Please design the work deck of a robot training station, for indoor use; we build 25 a year. Millimetres from the frame's middle: x right, y back, z up from the rails' tops.

It slides in from the front between posts with inner faces at x ±480 and 4 mm weld beads, and under a rear rail at z 7.5. Rails 40 wide carry it at y ±480, −97.5 and 37.5; their M4 threads are at (−400/0/400,−480) and (±440,−97.5/37.5).

The arm puts 107 Nm on four M8 bolts at (30±67.5,−30±67.5) and returns to 5 mm pins at (−28,−91), (88,31). Posts with M8 end threads: below, (310,110), (310,395); above, (235,440). Legs with M5 end threads: (−128/204,290/370). Units that come off from above: M5 at (−135,−360), (−45,−300), (270,440), pin (290,440); M4 at (−375,−23), (−345,−23), (235,−153), (235,−117), (−453,−423), (−431,−373). Earth lug, screwed on from below: M4 at (170,240). Cable ways: 76 at (385,−30); 26 at (−450,−140), (440,−425).

Thickness comes first. The slot under the rear rail allows 7.5 mm, and units that come off from above need threads in the plate itself. 6 mm slides in with 1.5 mm to spare and gives M5 seven turns and M4 eight.

The arm's bolts stand over two rails, so its 107 Nm passes through the plate as clamping and does not bend it between supports.

5052-H32 plate is laser cut to 956 x 980 mm, with 4 x 36 mm corner notches round the weld beads. Its front stays raised until the notches reach the front beads. The pin holes are reamed to 4.98 mm, so that the pins stay in the deck when the arm or the camera comes off. Posts and legs are screwed on through 9 and 5.5 mm holes. Seven countersunk M4 screws, their heads flush, hold the deck down. The top edges are broken by 0.4 mm on the router before powder coating. The threads, the pin holes and a 12 mm circle round the earth lug's hole on the underside are masked from the powder: the lug earths the deck only on bare metal.

The model, in CadQuery:

```python
"""Deck."""

import cadquery as cq

SIDES = (-1, 1)


def corners(dx, dy, centre=(0, 0)):
    """The four corners of a pattern dx by dy."""
    return [(centre[0] + a * dx / 2, centre[1] + b * dy / 2) for a in SIDES for b in SIDES]


def spots_of(at, spots):
    """Spots of a part that stands at a point of the deck."""
    return [(at[0] + x, at[1] + y) for x, y in spots]


CLEARANCE = {3: 3.4, 4: 4.5, 5: 5.5, 6: 6.6, 8: 9}
SUNK_HEAD = 2.24
DOWEL_GRIP = -0.02
EDGE_BREAK = 0.4
WIDTH = 1040
DEPTH = 1000
TUBE = 40
DECK_THICK = 6
POST_Y = (DEPTH - TUBE) / 2
INNER_X = WIDTH / 2 - TUBE
PLATE_X, PLATE_Y = INNER_X - 2, POST_Y + 10
PLATE_NOTCH = (8, 72)  # clears the welds at the posts
PLATE_SCREWS_X, BEARER_SCREWS_X = (-400, 0, 400), (-440, 440)
LOCK_X = -442
LOCK_FRONT = -468
LOCK_SCREWS = [(LOCK_X + side * 11, LOCK_FRONT + 70 + side * 25) for side in SIDES]
ARM_AT = (30, -30)
FOOT_BOLTS = corners(135, 135)
FOOT_DOWELS = [(-58, -61), (58, 61)]
LEG = 20
CONVEYOR_Y = 330
BEAM_WIDE = 60
LEGS_X = (-128, 204)
CAMERA_POST_AT = (235, 440)
CAMERA_POST = 30
CAMERA_FOOT_SCREW = 20
CAMERA_FOOT_DOWEL = 40
TABLE_AT = (-90, -330)
TABLE_FOOT_SCREWS = [(-45, -30), (45, 30)]
NEST_AT = (-360, -23)
NEST_SCREWS = [(-15, 0), (15, 0)]
EJECTOR_AT = (235, -135)
EJECTOR_SCREWS = [(0, -18), (0, 18)]
DECK_PORTS = [(385, -30, 76), (-450, -140, 26), (440, -425, 26)]
UPRIGHT_X = 310
UPRIGHTS_Y = (110, 395)
DECK_EARTH = (170, 240)

BEARERS_Y = sorted({ARM_AT[1] + y for _, y in FOOT_BOLTS})
DECK_SCREWS = [(x, -POST_Y) for x in PLATE_SCREWS_X] + [(x, y) for x in BEARER_SCREWS_X for y in BEARERS_Y]
UPRIGHT_SPOTS = [(UPRIGHT_X, y) for y in UPRIGHTS_Y]
LEG_SPOTS = [(x, CONVEYOR_Y + side * (BEAM_WIDE + LEG) / 2) for x in LEGS_X for side in SIDES]
CAMERA_SLOT = CAMERA_POST_AT[0] + CAMERA_POST / 2
CAMERA_FOOT_SPOTS = [(CAMERA_SLOT + x, CAMERA_POST_AT[1]) for x in (CAMERA_FOOT_SCREW, CAMERA_FOOT_DOWEL)]
DECK_DOWELS = spots_of(ARM_AT, FOOT_DOWELS) + CAMERA_FOOT_SPOTS[1:]


def floor_plate(thick):
    notches = (
        cq.Workplane("XY")
        .pushPoints(corners(2 * PLATE_X, 2 * PLATE_Y))
        .rect(*PLATE_NOTCH)
        .extrude(thick)
        .edges("|Z")
        .fillet(3)
    )
    return (
        cq.Workplane("XY")
        .rect(2 * PLATE_X, 2 * PLATE_Y)
        .extrude(thick)
        .cut(notches)
        .faces(">Z")
        .edges()
        .chamfer(EDGE_BREAK)
    )


def make_deck():
    deck = (
        floor_plate(DECK_THICK)
        .faces(">Z")
        .workplane(origin=(0, 0, 0))
        .pushPoints(DECK_SCREWS)
        .cskHole(CLEARANCE[4], SUNK_HEAD * 4, 90)
        .pushPoints(spots_of(ARM_AT, FOOT_BOLTS) + UPRIGHT_SPOTS + [CAMERA_POST_AT])
        .hole(CLEARANCE[8])
        .pushPoints(LEG_SPOTS)
        .hole(CLEARANCE[5])
        .pushPoints(spots_of(TABLE_AT, TABLE_FOOT_SCREWS) + CAMERA_FOOT_SPOTS[:1])
        .hole(5)
        .pushPoints(DECK_DOWELS)
        .hole(5 + DOWEL_GRIP)
        .pushPoints(spots_of(NEST_AT, NEST_SCREWS) + spots_of(EJECTOR_AT, EJECTOR_SCREWS) + LOCK_SCREWS + [DECK_EARTH])
        .hole(4)
    )
    for x, y, d in DECK_PORTS:
        deck = deck.pushPoints([(x, y)]).hole(d)
    return deck


result = make_deck()
```
